Behind the housing of an electric weld head sits this plate, which carries the motor's fixed core, the rear shaft bushing and the electrics. The datum is the housing's rear face, 101.6 x 50.8 mm, with the shaft axis 23 mm off its middle. Housing: M4 threads on 87 x 36.8 mm and two 4 mm dowels. Bushing: 22.225 x 31.75 mm, starting 23.8 mm behind the datum. Core: 37.2 mm diameter, starting 15 mm behind, with four M3 threads on a 29 mm circle. Their screws pass through a cap, 38 mm in diameter and 2 mm thick, which holds the bushing from behind and must lie sunk in the plate. Coil on its former: 44.6 mm diameter, reaching 13 mm behind, or 15 mm with the stop squashed. A thin can, 98.6 x 47.8 mm inside, slides on from the rear. A receptacle on a 29.4 mm square of pillars, a readhead bracket on two 3 mm dowels, a circuit board, a thermistor, an earth tab and a 10 x 7 mm socket also mount here. The core pushes back with 238 N, at up to 93 °C. Yearly need: 300.

Everything at the rear that must line up with the shaft is referred to this piece, so it is milled from 6061, with the bushing seat and housing dowel holes cut in one set-up. Aluminium isn't drawn by the magnets and conducts heat to the housing.

It is 26 mm thick in all: 13.7 mm at the full section, then a 12.3 mm spigot of 98.2 x 47.4 mm for the can, which leaves 0.2 mm of play a side. A 45.3 mm recess, 15 mm deep, leaves the former 2 mm at home and just takes it when the stop is squashed. The bushing's seat is 8.8 mm long here, and the rest of the bushing enters the core, so it centres the core too.

One housing dowel has a round hole and the other a slot pointing at it, so the pair locates without fighting over pitch. The small socket snaps into a 2 mm web. The whole piece is left without anodising, for fit and contact.

CAD program (build123d, mm):

```python
"""Plate."""

import math
from collections import namedtuple
from build123d import *

def polar(radius, degrees):
    return radius * math.cos(math.radians(degrees)), radius * math.sin(math.radians(degrees))


Screw = namedtuple("Screw", "d pitch core clear")
M3 = Screw(3, 0.5, 2.5, 3.4)
M4 = Screw(4, 0.7, 3.3, 4.5)
TAP_LEAD = 2  # pitches drilled beyond a blind thread
DEEP = {"mount": 7, "bracket": 10, "plate": 12, "shield": 6, "lid": 5.5, "post": 7.5, "clamp": 5.6, "fittings": 7.5, "cover": 5.5,
        "stem": 10, "arm": 9, "stud": 7.7, "guide": 5.5, "keeper": 6.5}  # depth of each blind thread
SINK_HOLE = 3.9
LEAD_IN, BREAK = 0.5, 0.3  # chamfers
Dowel = namedtuple("Dowel", "d pilot tight slip")
DOWEL3, DOWEL4 = Dowel(3, 2.8, 2.98, 3.02), Dowel(4, 3.8, 3.98, 4.02)
DOWEL_ROOM, DOWEL_SLOT = 1, 0.6  # the drill goes deeper than the reamer; the second dowel of a pair lies in a slot, so much longer than wide
WIDTH = 101.6
HEIGHT = 50.8
EDGE = 2
SHAFT_Y, SHAFT_Z = 23, HEIGHT / 2
BORE_D = 45.3
LEAD_Y, LEAD_Z, SOCKET_HOLE_D = -14, 21, 16  # the coil socket's middle, and the diameter of the round hole behind its web
PLATE_T = 13.7
SPIGOT_L, SPIGOT_PLAY = 12.3, 0.2
PLATE_BACK = -PLATE_T - SPIGOT_L
RECESS_DEEP = 15  # room for the coil's rear end
PLATE_SCREWS = [(i * 43.5, SHAFT_Z + j * 18.4) for i in (-1, 1) for j in (-1, 1)]
DOWELS, DOWEL_L = [(3, 6.5), (-44, SHAFT_Z)], 16
DOWEL_LINE = math.degrees(math.atan2(DOWELS[1][1] - DOWELS[0][1], DOWELS[1][0] - DOWELS[0][0]))
EARTH_AT = (-9, 7)
PROBE_AT = (-5, 44.7)
PROBE_HOLE = 3.1
PROBE_DEEP = 22
COVER_R = 5.5
COVER_T = 1.5
COVER_SCREW_X, COVER_SCREW_Y = -20.3, -34
COVER_SCREWS = [(COVER_SCREW_Y, 1), (COVER_SCREW_Y, -1), (-COVER_SCREW_Y, -1)]  # y and side
RECEPTACLE_Y = -9
FLANGE_HOLES = 29.4
PILLARS = [(RECEPTACLE_Y + i * FLANGE_HOLES / 2, SHAFT_Z + j * FLANGE_HOLES / 2) for i in (-1, 1) for j in (-1, 1)]
BUSH_D = 22.225
CAP_D = 38
CAP_PCD = 29
CAP_PLAY = 0.3
CAP_SUNK = 2.2
CAP_X = PLATE_BACK + CAP_SUNK
CAP_SCREWS = [polar(CAP_PCD / 2, angle) for angle in (60, 120, 240, 300)]
SOCKET_W = 10
SOCKET_H = 7
SOCKET_PLAY = 0.2
SOCKET_WEB = 2
SOCKET_RELIEF = 2
LATCH_W = 3.4
FOOT_SCREWS = [(-2.4, SHAFT_Z + j * 4) for j in (-1, 1)]
FOOT_DOWELS = [(2, SHAFT_Z + j * 7.5) for j in (-1, 1)]
FOOT_DOWEL_L = 10
FOOT_DOWEL_OUT = 4
BOARD_Y = -38
BOARD_HOLES = [(6, -10), (6, 10), (-12.5, 0)]
STANDOFFS = [(BOARD_Y - u, SHAFT_Z + v) for u, v in BOARD_HOLES]
TOP = (Align.CENTER, Align.CENTER, Align.MAX)
FRONT = (1, 0, 0)
REAR = (-1, 0, 0)


def facing(point, way):
    """A place whose z points out of a face."""
    return Plane(point, x_dir=(0, 1, 0) if way[0] else (1, 0, 0), z_dir=way).location


def on_axis(x, u=0, w=0, way=FRONT):
    """A place on the shaft's axis, or u across and w above it."""
    return facing((x, SHAFT_Y + u, SHAFT_Z + w), way)


def blind(d, deep):
    Cylinder(d / 2, deep, align=TOP, mode=Mode.SUBTRACT)


def tapped(screw, deep):
    blind(screw.d, deep)
    blind(screw.core, deep + TAP_LEAD * screw.pitch)


def mouth(d, wide):
    """A 90 degree countersink from d to wide."""
    Cone(d / 2, wide / 2, (wide - d) / 2, align=TOP, mode=Mode.SUBTRACT)


def reamed(dowel, d, deep, room=DOWEL_ROOM):
    blind(d, deep)
    blind(dowel.pilot, deep + room)


def dowel_slot(dowel, deep, angle):
    """For the second dowel of a pair; it points at the first."""
    with Locations(Rot(Z=angle)):
        Box(DOWEL_SLOT, dowel.slip, deep, align=TOP, mode=Mode.SUBTRACT)
        with GridLocations(DOWEL_SLOT, 0, 2, 1):
            blind(dowel.slip, deep)


def housing_section(plane):
    with BuildSketch(plane) as section:
        Rectangle(WIDTH, HEIGHT, align=(Align.CENTER, Align.MIN))
        chamfer(section.vertices(), EDGE)
    return section.sketch


inset = COVER_T + SPIGOT_PLAY
with BuildPart() as plate:
    extrude(housing_section(Plane.YZ), PLATE_T, dir=REAR)
    # Spigot for the cover, and all within it
    with BuildSketch(Plane.YZ.offset(PLATE_BACK)), Locations((0, SHAFT_Z)):
        RectangleRounded(WIDTH - 2 * inset, HEIGHT - 2 * inset, COVER_R - inset)
    extrude(amount=SPIGOT_L)
    chamfer(plate.faces().sort_by(Axis.X)[0].edges(), LEAD_IN)
    with Locations(on_axis(0)):
        blind(BORE_D, RECESS_DEEP)
        mouth(BORE_D, BORE_D + 2 * LEAD_IN)
        blind(BUSH_D, -PLATE_BACK)
        with Locations(*CAP_SCREWS):
            blind(M3.clear, -PLATE_BACK)
    with Locations(on_axis(PLATE_BACK, way=REAR)):
        blind(CAP_D + CAP_PLAY, CAP_SUNK)
    with Locations(on_axis(CAP_X, way=REAR)):
        mouth(BUSH_D, BUSH_D + 2 * LEAD_IN)
    with Locations(*[facing((0, y, z), FRONT) for y, z in PLATE_SCREWS]):
        blind(M4.clear, -PLATE_BACK)
    with Locations(facing((0, *DOWELS[0]), FRONT)):
        reamed(DOWEL4, DOWEL4.slip, DOWEL_L / 2 + DOWEL_ROOM)
        mouth(DOWEL4.slip, DOWEL4.d + 2 * BREAK)
    with Locations(facing((0, *DOWELS[1]), FRONT)):
        dowel_slot(DOWEL4, DOWEL_L / 2 + DOWEL_ROOM, DOWEL_LINE)
    # The coil socket snaps into a web at the front face; the notch passes its catch
    with Locations(facing((PLATE_BACK, LEAD_Y, LEAD_Z), REAR)):
        blind(SOCKET_HOLE_D, -PLATE_BACK - SOCKET_WEB)
        mouth(SOCKET_HOLE_D, SOCKET_HOLE_D + 2 * LEAD_IN)
    with BuildSketch(Plane.YZ), Locations((LEAD_Y, LEAD_Z)):
        Rectangle(SOCKET_W + SOCKET_PLAY, SOCKET_H + SOCKET_PLAY)
        with GridLocations(SOCKET_W + SOCKET_PLAY, SOCKET_H + SOCKET_PLAY, 2, 2):
            Circle(SOCKET_RELIEF / 2)
        with Locations((0, -(SOCKET_H + SOCKET_PLAY) / 2)):
            SlotCenterToCenter(LATCH_W, SOCKET_RELIEF)
    extrude(amount=-SOCKET_WEB, mode=Mode.SUBTRACT)
    with Locations(facing((PLATE_BACK, *PROBE_AT), REAR)):
        blind(PROBE_HOLE, PROBE_DEEP)
    with Locations(*[facing((PLATE_BACK, y, z), REAR) for y, z in FOOT_DOWELS]):
        reamed(DOWEL3, DOWEL3.tight, FOOT_DOWEL_L - FOOT_DOWEL_OUT)
    with Locations(*[facing((PLATE_BACK, y, z), REAR) for y, z in [*STANDOFFS, *PILLARS, *FOOT_SCREWS, EARTH_AT]]):
        tapped(M3, DEEP["fittings"])
    with Locations(*[facing((COVER_SCREW_X, y, SHAFT_Z + side * (HEIGHT / 2 - inset)), (0, 0, side)) for y, side in COVER_SCREWS]):
        tapped(M3, DEEP["cover"])
        mouth(M3.d, SINK_HOLE)

result = plate.part
```
